In a pre-aligner, silicon wafers are held by vacuum at their middle while they turn. Design the piece that the wafer lies on. Heights are from the flange below; x points to its vacuum hole.
- Flange: flat, 47 mm across. Vacuum hole at x 18.5, inside an O-ring 5 mm across. Two 2.5 mm pins at (20, ±5) stand 3 mm high. Two M2.5 threads at (17.8, ±9.1), 7 mm deep, right through.
- Wafer plane: 11 mm.
- Wafers: 200 and 300 mm; the larger weighs 0.128 kg and has 0.00144 kg m².
- Grip: 30 N at 60 kPa below room pressure; no slip at 60 rad/s².
- Wobble at a 300 mm wafer's edge: 0.2 mm a turn for the whole unit, which is levelled at assembly.
- Room: 26 mm radius; a loader's fork works outside it.
- Clean-room air, 0 to 40 °C, isopropanol.
- We build 300 a year.

Pins, screws and vacuum all meet the flange at one side, so the chuck reaches down only there. A post beyond x = 15.5 mm carries a 3.5 mm plate, 47 mm across. It starts as a turned disc of aluminium 6061-T6, is drilled, and is then milled away beside the post, which saves 31 g. The wafer face is lapped.

Four joined grooves, 2 mm wide and 0.3 mm deep, cover about 580 mm² and hold 580 × 0.06 = 35 N. With friction assumed at 0.2 and a 14 mm mean radius, that passes 0.10 N m; the wafer needs 0.00144 × 60 = 0.09. This is to be tested.

The outer grooves are cut short at x = 12.5 mm, which keeps the screw holes outside the vacuum. Counterbores sink the heads 0.3 mm below the wafer.

The passage is three straight drillings: up the post, inward, and up into the grooves. An M2 thread takes a plug at the side.

The wafer bends the plate by 1.3 N × 15.5 mm = 20 N mm, under 0.3 MPa.

CAD program (FreeCAD, mm):

```python
"""Chuck."""

import math
import FreeCAD as App
import Part
from FreeCAD import Vector

PITCH = {2: 0.4, 2.5: 0.45, 3: 0.5, 4: 0.7, 5: 0.8}
CLEAR = {2.5: 2.9, 3: 3.4, 4: 4.5}
COUNTERBORE = {2.5: 5, 3: 6}
DRILL_POINT, REAM_STOCK, REAM_ROOM = 140, 0.2, 1
EDGE = 0.4
LEAD_IN = 0.5
FINE_D = 1.5
POST_PASSAGE_X = 18.5
OUTLET_X = 12.5
HEAD_D = 47
HEAD_CIRCLE, CHUCK_SCREW_ANGLE = 40, 27
CHUCK_H, PLATE_T, POST_X, CHUCK_SINK = 11, 3.5, 15.5, 2.8
GROOVE_RADII, GROOVE_W, GROOVE_H = (20.5, 15, 9.5, 4), 2, 0.3  # suction grooves, cut short at the screws
CHUCK_PINS = [(20, -5), (20, 5)]
CHUCK_PIN_D = 2.5
CHUCK_PIN_L = 6
PIN_SLIP = 0.03
CHUCK_PLUG_Z = CHUCK_H - PLATE_T / 2
CHUCK_THREAD = 4.2
CHUCK_CROSS = HEAD_D / 2 - OUTLET_X + 1.5


def polar(r, angle):
    return r * math.cos(math.radians(angle)), r * math.sin(math.radians(angle))


CHUCK_HOLES = [polar(HEAD_CIRCLE / 2, a) for a in (-CHUCK_SCREW_ANGLE, CHUCK_SCREW_ANGLE)]


def drilled(d, depth):
    """A blind hole with its drill point, from z = 0 down."""
    point = d / 2 / math.tan(math.radians(DRILL_POINT / 2))
    hole = Part.makeCylinder(d / 2, depth, Vector(0, 0, -depth))
    return hole.fuse(Part.makeCone(0, d / 2, point, Vector(0, 0, -depth - point)))


def reamed(d, depth, over=0):
    """A blind dowel hole, drilled a little deeper."""
    hole = drilled(d - REAM_STOCK, depth + REAM_ROOM)
    return hole.fuse(Part.makeCylinder((d + over) / 2, depth, Vector(0, 0, -depth)))


def beyond(x, z):
    """A block that clears a groove past x."""
    return Part.makeBox(HEAD_D, HEAD_D, GROOVE_H, Vector(x, -HEAD_D / 2, z))


def outer_groove(r, z):
    """The largest groove: an arc closed by a straight run through the outlet."""
    w = GROOVE_W / 2
    a = math.degrees(math.acos(OUTLET_X / r))
    y = polar(r, a)[1]
    dx, dy = polar(w, a / 2)
    top, bottom = Vector(*polar(r + w, a), z), Vector(*polar(r + w, -a), z)
    right_top, right_bottom = Vector(OUTLET_X + w, y, z), Vector(OUTLET_X + w, -y, z)
    outline = Part.Wire([
        Part.Arc(top, Vector(-r - w, 0, z), bottom).toShape(),
        Part.Arc(bottom, Vector(OUTLET_X + dx, -y - dy, z), right_bottom).toShape(),
        Part.LineSegment(right_bottom, right_top).toShape(),
        Part.Arc(right_top, Vector(OUTLET_X + dx, y + dy, z), top).toShape(),
    ])
    island = Part.makeCylinder(r - w, GROOVE_H, Vector(0, 0, z)).cut(beyond(OUTLET_X - w, z))
    return Part.Face(outline).extrude(Vector(0, 0, GROOVE_H)).cut(island)


def inner_groove(r, z):
    """A round groove, cut off only where it would pass the straight run of the largest one."""
    ring = Part.makeCylinder(r + GROOVE_W / 2, GROOVE_H, Vector(0, 0, z))
    ring = ring.cut(Part.makeCylinder(r - GROOVE_W / 2, GROOVE_H, Vector(0, 0, z)))
    return ring.cut(beyond(OUTLET_X, z)) if r + GROOVE_W / 2 > OUTLET_X else ring


chuck = Part.makeCylinder(HEAD_D / 2, CHUCK_H)
chuck = chuck.makeChamfer(EDGE, [e for e in chuck.Edges if isinstance(e.Curve, Part.Circle)])

# the plate overhangs a post at one side
chuck = chuck.cut(Part.makeBox(HEAD_D, HEAD_D + 1, CHUCK_H - PLATE_T,
                               Vector(POST_X - HEAD_D, -(HEAD_D + 1) / 2, 0)))

groove_z = CHUCK_H - GROOVE_H
grooves = [inner_groove(r, groove_z) for r in GROOVE_RADII[1:]]
grooves.append(Part.makeBox(OUTLET_X - GROOVE_RADII[-1], GROOVE_W, GROOVE_H,
                            Vector(GROOVE_RADII[-1], -GROOVE_W / 2, groove_z)))
chuck = chuck.cut(outer_groove(GROOVE_RADII[0], groove_z).multiFuse(grooves).removeSplitter())

for x, y in CHUCK_PINS:
    hole = reamed(CHUCK_PIN_D, CHUCK_PIN_L / 2 + LEAD_IN, PIN_SLIP)
    from_below = App.Placement(Vector(x, y, 0), App.Rotation(Vector(1, 0, 0), 180))
    chuck = chuck.cut(hole.transformed(from_below.toMatrix()))

for x, y in CHUCK_HOLES:
    chuck = chuck.cut(Part.makeCylinder(COUNTERBORE[2.5] / 2, CHUCK_SINK + 1,
                                        Vector(x, y, CHUCK_H - CHUCK_SINK)))
    chuck = chuck.cut(Part.makeCylinder(CLEAR[2.5] / 2, CHUCK_H + 2, Vector(x, y, -1)))

# vacuum: up the post, inward in the plate, and up into the grooves
for x, z in ((POST_PASSAGE_X, 0), (OUTLET_X, CHUCK_PLUG_Z)):
    chuck = chuck.cut(Part.makeCylinder(FINE_D / 2, CHUCK_PLUG_Z, Vector(x, 0, z)))
chuck = chuck.cut(Part.makeCylinder(2 / 2, CHUCK_THREAD + 1,
                                    Vector(HEAD_D / 2 - CHUCK_THREAD, 0, CHUCK_PLUG_Z), Vector(1, 0, 0)))
from_side = App.Placement(Vector(HEAD_D / 2, 0, CHUCK_PLUG_Z), App.Rotation(Vector(0, 1, 0), 90))
chuck = chuck.cut(drilled(2 - PITCH[2], CHUCK_CROSS).transformed(from_side.toMatrix()))

result = chuck.removeSplitter()
Part.show(result)
```
